Each finger of a small gripper is kept parallel by a crank and two equal links, one above and one below the finger. Design that link; with four in a gripper we need 4,000 a year.

Its two pivots are 30 mm apart, the same as the crank's. At each pivot a fixed bush, 4.5 mm across and 3.4 mm long, is clamped by an M3 screw, and the link must turn freely on it without rattling. Play here shows up enlarged at the fingertips.

With the servo stalled on a 50 mm object, each link is pulled with about 90 N. When the gripper is shut, the link of the other finger has its pivot 10 mm to one side, and the crank's edge comes within 6 mm of the link's centreline on the other. Indoors, no lubrication.

Pivot spacing and fit matter more here than strength. The link is laser-cut from 3.04 mm 6061-T6, and its two holes are then reamed to 4.53 mm, since a laser's edge is too rough to run on a bush. The bushes' designer is asked to hold them to 4.5 mm +0/-0.02, which leaves 0.03 to 0.05 mm of play. Holes of 4.63 mm would leave 0.13 mm across the bush, which is too much: the link would rattle. Over both pivots that adds up to 0.26 mm, and with the gripper shut the link pulls only 10.6 mm from the crank's pin while the fingertip is 50 mm from it, so the tip could move by about 1.2 mm. With holes of 4.53 mm it moves by about 0.5 mm at most. The bush is 0.36 mm longer than the plate is thick, so tightening the screw doesn't pinch the link.

The eyes have a radius of 3.6 mm. Two neighbours 10 mm apart then clear each other by 2.8 mm, and the crank by about 2.4 mm. The metal beside each hole is 1.3 mm wide, so 90 N over both sides gives about 11 MPa. The waist between the eyes is 4.2 mm wide and sees 7 MPa. The part is symmetrical, so it can't be fitted the wrong way round.

The model, in FreeCAD:

```python
"""Follower. The second side of a finger's parallelogram."""

import math

import FreeCAD as App
import Part
from FreeCAD import Vector

PLATE = 3.04
CRANK = 30
FOLLOWER_R = 3.6
FOLLOWER_WAIST = 4.2
PIVOT_BORE = 4.53  # reamed, for a 4.5 mm bush


def holes(part, z, points, diameter, depth):
    """Drills the part in hand, depth to each side of the plane at z."""
    drills = [
        Part.makeCylinder(diameter / 2, 2 * depth, Vector(x, y, z - depth))
        for x, y in points
    ]
    return part.cut(drills)


# The waist's sides meet the round ends at x, y from each pivot
x = FOLLOWER_WAIST / 2
y = math.sqrt(FOLLOWER_R**2 - x**2)
lower_right = Vector(x, y, 0)
upper_right = Vector(x, CRANK - y, 0)
upper_left = Vector(-x, CRANK - y, 0)
lower_left = Vector(-x, y, 0)

outline = Part.Wire([
    Part.LineSegment(lower_right, upper_right).toShape(),
    Part.Arc(upper_right, Vector(0, CRANK + FOLLOWER_R, 0), upper_left).toShape(),
    Part.LineSegment(upper_left, lower_left).toShape(),
    Part.Arc(lower_left, Vector(0, -FOLLOWER_R, 0), lower_right).toShape(),
])
follower = Part.Face(outline).extrude(Vector(0, 0, PLATE))
follower = holes(follower, 0, [(0, 0), (0, CRANK)], PIVOT_BORE, PLATE)

result = follower
Part.show(result)
```
